Inside the display head of a cart, this carrier holds an 850 g touch screen and draws it back into its housing. Measure from the glass's front, at the middle of the head's lower edge. The screen's back is 26 mm behind the front, with four M4 threads on a 75 mm square centred 112 mm up. The housing's side walls are 3 mm thick, with inner faces about 134.8 mm to either side of the middle. Each has 3.4 mm holes at 28 and 165 mm up, 21 mm behind the front, for M3 screws from outside. Screw heads and aerial leads in the housing's back start 46 mm behind the front. Someone may pull on the head's front frame with 150 N, which reaches the carrier through the glass. Heat and cables need a way out at the back. 200 are needed a year.

The screen is held from behind and the housing from its sides, so a shallow channel joins the two: a web across the screen's back and a flange along each side wall. It is laser-cut from 3 mm galvanised sheet and bent twice, so it needs no coating.

The flanges stand 0.3 mm inside the housing's walls, close enough for the side screws to pull up without bending the plastic. Each flange has two M3 threads, of six turns each. Their edges are only 0.5 mm from the bend, which would pull them out of round, so they are drilled and tapped after bending, not cut in the flat sheet. A pull of 150 N at a corner of the head puts less than 200 N across the nearest screw, which is little for M3.

The web lies on the screen's back, 26 to 29 mm behind the front, which leaves 17 mm to the leads. It runs from 20 to 173 mm up, 8 mm past the screws. Four 4.5 mm holes take the screen's screws. A 50 mm square opening in the middle and two windows of 62 × 110 mm let out heat and cables, with about 13 mm of metal left outside each pair of screws.

CAD program (build123d, mm):

```python
"""Screen cradle. It carries the screen and takes the head's four side screws; the glass then holds the bezel on the shell's rim."""

import math
from build123d import *

CLEAR = {3: 3.4, 4: 4.5, 5: 5.5, 6: 6.6, 8: 9, 10: 11}  # ISO 273 medium
BUTTON_HEAD = {3: 5.7, 4: 7.6, 5: 9.5, 6: 10.5}  # ISO 7380
BRACKET_T = 3
WALL = 3  # plastic shells
GAP = 0.3
HEAD_DRAFT = 1
HEAD_W = 276
BEZEL_T = 5
HEAD_DEPTH = 68
HEAD_SCREWS = (28, 165)
HEAD_SCREW_DEPTH = 21
GLASS_UP = 112
SCREEN_DEPTH = 26
VESA = 75
CRADLE_FLANGE, CRADLE_WINDOW = 20, (62, 110)
X = Vector(1, 0, 0)
Y = Vector(0, 1, 0)
SIDES = (-1, 1)  # left and right


def facing(origin, z, x=None):
    """A place whose z axis points along z."""
    return Location(Plane(origin, x_dir=x, z_dir=z))


def sheet_section(middle, thickness, radius=None):
    """The section of a bent sheet, from the corners of its middle line."""
    with BuildSketch() as section:
        with BuildLine():
            FilletPolyline(*middle, radius=(radius or thickness) + thickness / 2)
        trace(line_width=thickness)
    return section.sketch


HEAD_SIDE = HEAD_W / 2 - (HEAD_SCREW_DEPTH - BEZEL_T - BUTTON_HEAD[3] / 2) * math.tan(math.radians(HEAD_DRAFT))
HEAD_SIDE_SCREWS = [facing((side * HEAD_SIDE, up, -HEAD_SCREW_DEPTH), X * side) for side in SIDES for up in HEAD_SCREWS]

flange, back = HEAD_SIDE - WALL - GAP - BRACKET_T / 2, -SCREEN_DEPTH - BRACKET_T / 2
low, high = HEAD_SCREWS[0] - 8, HEAD_SCREWS[1] + 8
with BuildPart() as cradle:
    section = sheet_section([(-flange, back + CRADLE_FLANGE), (-flange, back), (flange, back), (flange, back + CRADLE_FLANGE)], BRACKET_T)
    extrude(Plane.XZ.offset(-low) * section, high - low, dir=Y)
    with BuildSketch():
        with Locations((0, GLASS_UP)):
            RectangleRounded(VESA - 25, VESA - 25, 8)
            with GridLocations(VESA, VESA, 2, 2):
                Circle(CLEAR[4] / 2)
        with Locations(*[(side * (VESA + CRADLE_WINDOW[0] + 30) / 2, (low + high) / 2) for side in SIDES]):
            RectangleRounded(*CRADLE_WINDOW, 8)
    extrude(amount=-HEAD_DEPTH, mode=Mode.SUBTRACT)
    with Locations(*HEAD_SIDE_SCREWS):
        Hole(3 / 2, 2 * WALL + BRACKET_T)

result = cradle.part
```
